Design the driven arm of a fast parallel robot; 450 a year. Seen from outside, x runs from shoulder to elbow, y up, z outward from the reducer's output face.

- Reducer: 80 mm output flange, M6 threads on a 63 mm circle every 45° except at 90°, where there is a 6 mm pin hole. Nothing may reach below z = −5.
- Elbow: a 22 mm cross-pin, pressed in at x = 400, centred at z = 17.
- Stops: buffer faces lie on planes through the axis at 178° and 250°, centred 100 and 90 mm out at z = 26, 40 mm across. They must be met just past 35° up and 83° down, with 22 kN.
- Zero: an 8 mm gauge pin at radius 66, 135°, with the arm level.

The elbow sees 890 N up or down and 53 N m of twist. Low weight and stiffness matter. A colleague draws a 3 mm aluminium cover to close the outer side, bonded and screwed.

Twist is what an arm of this shape resists badly, so it becomes a closed box. Three cells are milled from the outer side, over a 3 mm web, and a rebate takes the cover. Ribs 10 mm thick stand at x = 145 and 255.

The walls are 7, 9.5 and 10.5 mm thick from hub to elbow, because they are also the glue ledge. As the box narrows, 53 N m loads the glue harder, up to about 5 MPa. That needs a fatigue test.

Bending is mild: 890 N gives some 17 MPa at mid-length. The stops load the arm far harder: 22 kN, 100 mm out, bends the upper lug to some 190 MPa across the gauge pin's hole. 6061 is enough for that only in temper T6, which yields at 240 MPa or more. Milling suits the cells and precise bores.

The body is 40 mm thick, with a 96 mm hub that tapers to a 29 mm tip. A recess 3 mm deep centres it on the output flange. Seven M6 screws clamp a 15 mm floor, and a pressed pin sets the angle.

Two full-width lugs meet the buffers. Their flanks point at the shoulder axis, so they land flat.

The model, in CadQuery:

```python
"""Upper arm. Here z = 0 is the middle of its thickness, so the reducer's output face lies at z = -17."""

import math
import cadquery as cq

ARM_L = 400
ARM_UP = 35
ARM_DOWN = 83
PITCH = {3: 0.5, 4: 0.7, 5: 0.8, 6: 1, 8: 1.25, 10: 1.5, 16: 2}
CLEAR = {3: 3.4, 4: 4.5, 5: 5.5, 6: 6.6, 8: 9, 10: 11}
LEAD_IN = 0.5
PILOT_PLAY = 0.04  # in the bores that take a bought unit's pilot
STOP_ANGLE, STOP_SPREAD, STOP_FREE = 214, 36, 0.3  # midway between the buffers' faces, from there to each face, the overrun before they act
STOP_LEVERS, HEEL_REACH = (100, 90), 14  # of the upper and the lower buffer, and of each lug past it
HEEL_TIP, HEEL_ROOT, HEEL_BACK, HEEL_GUSSET = 10, 10, 20, 130
UP_FLANK, DOWN_FLANK = STOP_ANGLE - STOP_SPREAD - ARM_UP - STOP_FREE, STOP_ANGLE + STOP_SPREAD + ARM_DOWN + STOP_FREE
ZERO_PIN, ZERO_R, ZERO_ANGLE = 8, 66, 135  # a gauge pin through the upper lug into the robot's base sets the level arm
OUTPUT_D = 80
OUTPUT_PCD = 63
OUTPUT_SCREW = 6
OUTPUT_ANGLES, DOWEL_ANGLE, DOWEL_SUNK = (135, 180, 225, 270, 315, 0, 45), 90, 8
DOWEL_BORE = 5.99  # in the arm, which grips the shank by 0.01 to 0.03
ARM_W, HUB_R, TIP_R, ARM_CREST, ARM_BELLY_R = 40, 48, 14.5, 130, 620
ARM_FLANGE, ARM_PANEL, ARM_RIB_AT, ARM_RIB_T, POCKET_FROM, POCKET_TO, POCKET_CORNER = 4, 10, 235, 8, 60, 368, 5  # the sunk panels of the side toward the reducer
ARM_WEB, CELL_RIBS, CELL_RIB_T, CELL_TO = 3, (145, 255), 10, 335  # the arm is a closed box: three cells, milled from the outer side
CELL_WALLS = (7, 9.5, 10.5)  # the walls are the cover's glue ledge, and grow as the box narrows toward the elbow
COVER_T = 3.04
COVER_RIM = 1.5
COVER_FROM = 45
COVER_TO = 384
COVER_SCREW = 4
COVER_TAP = 8
HUB_RECESS, HUB_FLOOR, HUB_POCKET_D = 3, 15, 80
CROSS_D = 22


def polar(r, angle):
    return r * math.cos(math.radians(angle)), r * math.sin(math.radians(angle))


def turned(point, angle):
    x, y = point
    return polar(math.hypot(x, y), math.degrees(math.atan2(y, x)) + angle)


def spun(*points):
    """A solid of revolution about Z through (radius, height) points."""
    return cq.Workplane("XZ").polyline(points).close().revolve(360, (0, 0, 0), (0, 1, 0))


def tap_drill_depth(d, depth):
    return depth + 3 * PITCH[d]


def tapped_hole(d, depth):
    """A blind thread from z = 0 down, over its tap drill."""
    core, floor = (d - PITCH[d]) / 2, tap_drill_depth(d, depth)
    return spun((0, 0), (0, -floor - core * math.tan(math.radians(20))), (core, -floor), (core, -depth), (d / 2, -depth), (d / 2, 0))


def lead_in(d):
    """The chamfer at the mouth of a bore that runs from z = 0 down."""
    return spun((0, 0), (0, -LEAD_IN), (d / 2, -LEAD_IN), (d / 2 + LEAD_IN, 0))


ZERO_AT = polar(ZERO_R, ZERO_ANGLE)
ARM_HOLES = [polar(OUTPUT_PCD / 2, angle) for angle in OUTPUT_ANGLES]
ARM_DOWEL = polar(OUTPUT_PCD / 2, DOWEL_ANGLE)
ARM_SEAT = HUB_RECESS - ARM_W / 2
HUB_SEAT = ARM_SEAT + HUB_FLOOR
BACK_R = ((ARM_L - ARM_CREST) ** 2 + HUB_R**2 - TIP_R**2) / (2 * (HUB_R - TIP_R))
BELLY_X = (ARM_L**2 + (ARM_BELLY_R + HUB_R) ** 2 - (ARM_BELLY_R + TIP_R) ** 2) / (2 * ARM_L)
BACK_CENTRE = cq.Vector(ARM_CREST, HUB_R - BACK_R)
BELLY_CENTRE = cq.Vector(BELLY_X, -math.sqrt((ARM_BELLY_R + HUB_R) ** 2 - BELLY_X**2))


def arm_outline(inset=0):
    """Hub and tip, joined by an arched back and a hollow belly."""
    tip, hub_r, tip_r = cq.Vector(ARM_L, 0), HUB_R - inset, TIP_R - inset
    back = tip + (tip - BACK_CENTRE).normalized() * tip_r
    belly = (tip + (BELLY_CENTRE - tip).normalized() * tip_r, BELLY_CENTRE.normalized() * hub_r)
    return (
        cq.Workplane("XY")
        .moveTo(0, hub_r)
        .lineTo(ARM_CREST, hub_r)
        .radiusArc(back, BACK_R - inset)
        .threePointArc((ARM_L + tip_r, 0), belly[0])
        .radiusArc(belly[1], -(ARM_BELLY_R + inset))
        .threePointArc((-hub_r, 0), (0, hub_r))
        .close()
    )


def arm_height(x):
    """Belly and back of the arm at a distance from the shoulder."""
    return BELLY_CENTRE.y + math.sqrt(ARM_BELLY_R**2 - (x - BELLY_X) ** 2), BACK_CENTRE.y + math.sqrt(BACK_R**2 - max(x - ARM_CREST, 0) ** 2)


def stands_at(edge, points):
    centre = edge.Center()
    return any(math.dist((centre.x, centre.y), at) < 0.01 for at in points)


def lugged_arm():
    """The arm with its two stop lugs, whose flanks point at the shoulder axis."""
    plain, (upper, lower) = arm_outline().extrude(ARM_W), (lever + HEEL_REACH for lever in STOP_LEVERS)
    tips = [polar(upper, UP_FLANK), turned((upper, -HEEL_TIP), UP_FLANK), polar(lower, DOWN_FLANK)]
    upper_lug = cq.Workplane("XY").polyline([(0, 0), (HEEL_BACK, HUB_R), tips[1], tips[0]]).close().extrude(ARM_W)
    lower_lug = cq.Workplane("XY").polyline([(0, 0), tips[2], (HEEL_GUSSET, 0)]).close().extrude(ARM_W)
    old = [*tips, *((v.X, v.Y) for v in plain.vertices().vals())]
    return (
        plain.union(upper_lug)
        .union(lower_lug)
        .edges("|Z")
        .filter(lambda e: not stands_at(e, old))
        .fillet(HEEL_ROOT)
        .edges("|Z")
        .filter(lambda e: stands_at(e, tips))
        .fillet(3)
        .translate((0, 0, -ARM_W / 2))
    )


def rounded(room):
    """Rounds a room's upright corners, but not the smooth joint at the crest."""
    return room.edges("|Z").filter(lambda e: abs(e.Center().x - ARM_CREST) > 1).fillet(POCKET_CORNER)


def arm_pockets():
    reach = (
        cq.Workplane("XY")
        .moveTo(0, POCKET_FROM)
        .threePointArc((POCKET_FROM, 0), (0, -POCKET_FROM))
        .lineTo(POCKET_TO, -POCKET_FROM)
        .lineTo(POCKET_TO, POCKET_FROM)
        .close()
        .extrude(ARM_PANEL)
    )
    rib = cq.Workplane("XY").box(ARM_RIB_T, 4 * HUB_R, 4 * ARM_PANEL).translate((ARM_RIB_AT, 0, 0))
    return rounded(arm_outline(ARM_FLANGE).extrude(ARM_PANEL).intersect(reach).cut(rib))


COVER_HOLES = [(x, sum(arm_height(x)) / 2) for x in ((COVER_FROM + POCKET_FROM) / 2, *CELL_RIBS, (POCKET_TO + COVER_TO) / 2)]
COVER_Z, CELL_FLOOR = ARM_W / 2 - COVER_T, ARM_PANEL + ARM_WEB - ARM_W / 2


def arm_between(inset, start, end, height):
    """The arm's outline, inset and cut off square at both ends."""
    reach = cq.Workplane("XY").box(end - start, 4 * HUB_R, 4 * height).translate(((start + end) / 2, 0, 0))
    return rounded(arm_outline(inset).extrude(height).intersect(reach))


def arm_cells():
    starts, ends = (POCKET_FROM, *(x + CELL_RIB_T / 2 for x in CELL_RIBS)), (*(x - CELL_RIB_T / 2 for x in CELL_RIBS), CELL_TO)
    return [arm_between(wall, start, end, ARM_W) for wall, start, end in zip(CELL_WALLS, starts, ends)]


arm = (
    lugged_arm()
    .cut(arm_pockets().translate((0, 0, -ARM_W / 2)))
    .cut(arm_between(COVER_RIM, COVER_FROM, COVER_TO, COVER_T).translate((0, 0, COVER_Z)))
)
for cell in arm_cells():
    arm = arm.cut(cell.translate((0, 0, CELL_FLOOR)))
for x, y in COVER_HOLES:
    arm = arm.cut(tapped_hole(COVER_SCREW, COVER_TAP).translate((x, y, COVER_Z)))

hub_pocket = cq.Workplane("XY", origin=(0, 0, HUB_SEAT)).circle(HUB_POCKET_D / 2).extrude(ARM_W)
pilot = cq.Workplane("XY", origin=(0, 0, -ARM_W / 2)).circle((OUTPUT_D + PILOT_PLAY) / 2).extrude(HUB_RECESS)
pilot_mouth = lead_in(OUTPUT_D + PILOT_PLAY).rotate((0, 0, 0), (1, 0, 0), 180).translate((0, 0, -ARM_W / 2))
# the dowel is pressed down to this floor
dowel = cq.Workplane("XY", origin=(*ARM_DOWEL, ARM_SEAT)).circle(DOWEL_BORE / 2).extrude(DOWEL_SUNK)
arm = arm.cut(hub_pocket).cut(pilot).cut(pilot_mouth).cut(dowel)

arm = (
    arm.copyWorkplane(cq.Workplane("XY", origin=(0, 0, ARM_W / 2)))
    .pushPoints([ZERO_AT])
    .hole(ZERO_PIN)
    .pushPoints(ARM_HOLES)
    .hole(CLEAR[OUTPUT_SCREW])
    .pushPoints([(ARM_L, 0)])
    .hole(CROSS_D)
    .cut(lead_in(CROSS_D).translate((ARM_L, 0, ARM_W / 2)))
)

result = arm
```
